- Links the hand grip outside a stove door to the latch inside. It turns 110 degrees.
- Datum: the axis of the door's 12.3 mm hole, and the door's outer face.
- A collar, 12.1 mm bore and 3 mm thick, will be welded on against the outer face.
- The latch has a 12.1 mm bore and sits 50 to 62 mm behind the face. A 4 mm pin goes through latch and rod at 56 mm, along the latch's tongue.
- Shut, the tongue points 20 degrees below horizontal and the grip 30 degrees below, to the same side.
- The grip is a wire coil 81 mm long that twists onto a 12 mm bar.
- Shutting takes about 5.8 N m, and the hand should need no more than 60 N.
- Fingers need 60 mm or more between the grip's axis and the door. Nothing may stand more than 150 mm in front of it.
- A hand may push the grip with 150 N. Hot door.
- 2,000 a year.

The bores fix a 12 mm bar, so the questions are its shape and strength. I bend it once, at a radius of 20 mm, from bright S355 bar.

The knee is 16 mm in front of the door, so the bend begins just past the collar. From there the arm leans out 30 degrees from the door's plane and is 227 mm long. The grip starts 149 mm along it, 90 mm from the door and 129 mm from the turning axis. Shutting then takes 5.8 / 0.129 = 45 N.

A 150 N push at the arm's end bends the knee with 34 N m, about 200 MPa. It also twists the rod with 29.5 N m. At the pin hole, the weakest section in torsion, that is about 127 MPa of shear. The steel yields at 355 MPa in bending and about 205 MPa in shear, so both hold.

The 4 mm cross hole is turned 10 degrees from the plane of the bend, which sets the grip 10 degrees below the tongue. The rod ends 3 mm behind the latch. Its ends are chamfered for assembly.

CAD program (OpenSCAD, mm):

```openscad
// Handle rod.

$fn = 96;

T_BODY = 5;
HANDLE_DROOP = 30;
ROD_D = 12;
ROD_KNEE = -42;
ROD_BEND = 60;
ROD_R = 20;
STRIKE_H = 12;
T_LATCH = 12;
TONGUE_DROOP = 20;
LATCH_SCREW_OUT = 7;
LATCH_PIN_D = 4;
LATCH_FACE = T_BODY + STRIKE_H + LATCH_SCREW_OUT;
LATCH_Y = LATCH_FACE + T_LATCH / 2;
ROD_END = LATCH_FACE + T_LATCH + 3;
PIN_TILT = 90 + TONGUE_DROOP - HANDLE_DROOP;  // of its hole in the rod
COIL_DEPTH = 6.5;  // the rod reaches into the tip and carries it
DOOR_COIL_AT = 149;

eps = 0.01;

// Round bar along z, chamfered at its far end.
module leg(d, start, end, chamfer = 0.5) {
    rotate_extrude()
        polygon([
            [0, start],
            [d / 2, start],
            [d / 2, end - chamfer],
            [d / 2 - chamfer, end],
            [0, end]
        ]);
}

// Round bar along a bent line, with both ends chamfered.
// The origin is the knee.
module rod(d) {
    setback = ROD_R * tan(ROD_BEND / 2);

    rotate([-90, 0, 0])
        leg(d, setback - eps, ROD_END - ROD_KNEE);

    translate([ROD_R, setback, 0])
        rotate([0, 0, 180])
            rotate_extrude(angle = ROD_BEND, $fn = 192)
                translate([ROD_R, 0])
                    circle(d = d, $fn = 96);

    rotate([90, 0, ROD_BEND])
        leg(d, setback - eps, DOOR_COIL_AT + COIL_DEPTH * ROD_D);
}

module pin_hole() {
    translate([0, LATCH_Y - ROD_KNEE, 0])
        rotate([0, PIN_TILT, 0])
            cylinder(d = LATCH_PIN_D, h = 2 * ROD_D, center = true);
}

difference() {
    rod(ROD_D);
    pin_hole();
}
```
